Design the barrel that holds a microscope's two condenser lenses. One hand turn must raise it 7.5 mm, between firm stops.

Depths are below the stage's top, with the barrel down:

- A fixed sleeve, 35 mm bore, from 26 to 11 mm. Its press fit may narrow the bore by 0.07 mm.
- A guide screw in the sleeve at 21 mm: plain 2 mm end, reaching to 16.55 mm from the axis.
- A 3 mm clamp screw at 22.2 mm, 105° anticlockwise from it, seen from above.
- The stage's slot, 27.6 mm wide, in the top 3.5 mm. Raised, the barrel ends 0.4 mm below the top.
- Lower lens: 30 mm, upper rim at 23 mm. Upper lens: ground to a cone, 14.5 mm at its top, at 7.9 mm, and 0.92 mm wider per mm down.
- An iris unit, top face at 37.5 mm, in a housing of 43.05 mm bore that reaches up to 33.5 mm and has three M2 clearance holes, 120° apart, at 35.5 mm, the first 15° anticlockwise from the guide screw, seen from above.

Hand loads only; wiped with ethanol. 2,000 a year.

One turn for 7.5 mm suggests a spiral groove of 7.5 mm lead, followed by the fixed guide screw. The groove is 2.1 mm wide for the 2 mm screw end, and its root is 33 mm across. It always passes the sleeve at the same places, so the clamp screw meets the 5.4 mm land at every height.

The upper stop is the 43 mm flange, which meets the sleeve after 7.5 mm. The lower stop is a small M2 screw set in the groove.

I turn the barrel from 6061-T6 and anodise it. Lens seats and guiding diameter are all round and share one axis. That diameter is 34.85 mm, so 0.08 mm of play remains in a fully narrowed sleeve.

Above it the outside tapers from 29.6 to 19 mm, because a straight barrel could not enter the 27.6 mm slot. Both lenses go in from below and are cemented, one against a shoulder in the 30.1 mm bore, the other in a cone. The flange fits the iris housing and has three M2 threads for its screws.

CAD program (build123d, mm):

```python
"""Condenser barrel, in its lower position. Z runs up its axis; the stage's top is at z = 148."""

import math
from collections import namedtuple
from build123d import *

Z = Vector(0, 0, 1)
CUT = Mode.SUBTRACT
PLAY = 0.04
PITCH = {2: 0.4, 2.5: 0.45, 3: 0.5, 4: 0.7, 5: 0.8}
Bore = namedtuple("Bore", "at along d depth tap tap_depth sink ream flat", defaults=(0, 0, 0, 0, False))


def polar(r, degrees, z=0):
    return Vector(r * math.cos(math.radians(degrees)), r * math.sin(math.radians(degrees)), z)


def at(point, z=Z, x=None):
    return Plane(origin=point, x_dir=x, z_dir=z).location


def tapped(point, along, m, depth):
    return Bore(Vector(point), along, round(m - PITCH[m], 2), depth + 3 * PITCH[m], m, depth)


STAGE_Z = 148
SLEEVE_Z = 122
CONDENSER_D = 35
CONDENSER_RISE = 7.5
SPIRAL_LEAD, SPIRAL_W, SPIRAL_ROOT, SPIRAL_Z, SPIRAL_ANGLE = CONDENSER_RISE, 2.1, 33, 127, -25  # one whole turn, so that the iris unit faces the same way at both stops
IRIS_Z = (103.5, SLEEVE_Z - CONDENSER_RISE)
IRIS_BORE = 43.05
IRIS_BOLT_Z = 112.5
IRIS_FLOOR = 105
IRIS_T = 5.5
CONDENSER_HOLES = [tapped(polar(IRIS_BORE / 2, a, IRIS_BOLT_Z), -polar(1, a), 2, 3.5) for a in (-10, 110, 230)]
SPIRAL_END = [tapped(polar(CONDENSER_D / 2, SPIRAL_ANGLE + a, SPIRAL_Z + SPIRAL_LEAD * a / 360), -polar(1, SPIRAL_ANGLE + a), 2, 5.5) for a in [6.9]]  # a screw shuts the groove


def turned(z, outside, bore=(), edge=0.3):
    """A round piece from z upward. A step is (diameter, up to z), a cone (diameter, diameter, up to z). Square corners are broken."""
    def corners(steps):
        lows = [z, *(step[-1] for step in steps)]
        return [Vector(d / 2, h) for low, step in zip(lows, steps) for d, h in ((step[0], low), (step[-2], step[-1]))]

    top, inside = outside[-1][-1], corners(bore or [(0, outside[-1][-1])])
    ring = corners(outside) + inside[::-1]
    ring = [p for p, q in zip(ring, ring[1:] + ring[:1]) if p != q]
    points = []
    for before, p, after in zip(ring[-1:] + ring, ring, ring[1:] + ring[:1]):
        a, b = p - before, after - p
        square = edge and p.X and (p.Y in (z, top) or p not in inside) and a.normalized().cross(b.normalized()).Z > 0.999 and min(a.length, b.length) > 2.5 * edge
        points += [p - a.normalized() * edge, p + b.normalized() * edge] if square else [p]
    with BuildPart() as piece:
        with BuildSketch(Plane.XZ):
            Polygon(*points, align=None)
        revolve(axis=Axis.Z)
    return piece.part


def drill(holes):
    for h in holes:
        d = h.ream or h.d
        wide = h.tap or d
        steps = [(h.sink, wide, (h.sink - wide) / 2)] * bool(h.sink) + [(h.tap, h.tap_depth)] * bool(h.tap)
        add(at(h.at, h.along) * turned(-0.5, [(h.sink or wide, 0), *steps, (d, h.depth), (d, 0, h.depth + 0.3 * d * (not h.flat))], edge=0), mode=CUT)


SPIRAL_SPAN, CONDENSER_TOP, BARREL_D = (IRIS_Z[1] + 1.25, 129.5), STAGE_Z - 0.4 - CONDENSER_RISE, CONDENSER_D - 0.15  # the press fit narrows the sleeve's bore
LENS_Z, LENS_CONE = 125, (28.4, 14.5)


def condenser_blank():
    outside = [(IRIS_BORE - PLAY, IRIS_Z[1]), (SPIRAL_ROOT - 0.4, IRIS_Z[1] + 2.5), (BARREL_D, SPIRAL_SPAN[1]), (29.6, 19, CONDENSER_TOP)]
    return turned(IRIS_FLOOR + IRIS_T, outside, [(30.1, LENS_Z), (*LENS_CONE, CONDENSER_TOP)])


with BuildPart() as turn:
    with BuildSketch(Plane.XZ), Locations((SPIRAL_ROOT / 2 + 1, 0)):
        Rectangle(2, SPIRAL_W)
    sweep(path=Helix(SPIRAL_LEAD, SPIRAL_LEAD, CONDENSER_D / 2), is_frenet=True)
with BuildPart() as barrel:
    add(condenser_blank())
    for z in (SPIRAL_SPAN[0], SPIRAL_SPAN[0] + SPIRAL_LEAD):
        add(Pos(0, 0, z) * Rot(0, 0, SPIRAL_ANGLE + 360 * (SPIRAL_SPAN[0] - SPIRAL_Z) / SPIRAL_LEAD) * turn.part, mode=CUT)
    drill(CONDENSER_HOLES + SPIRAL_END)

result = barrel.part
```
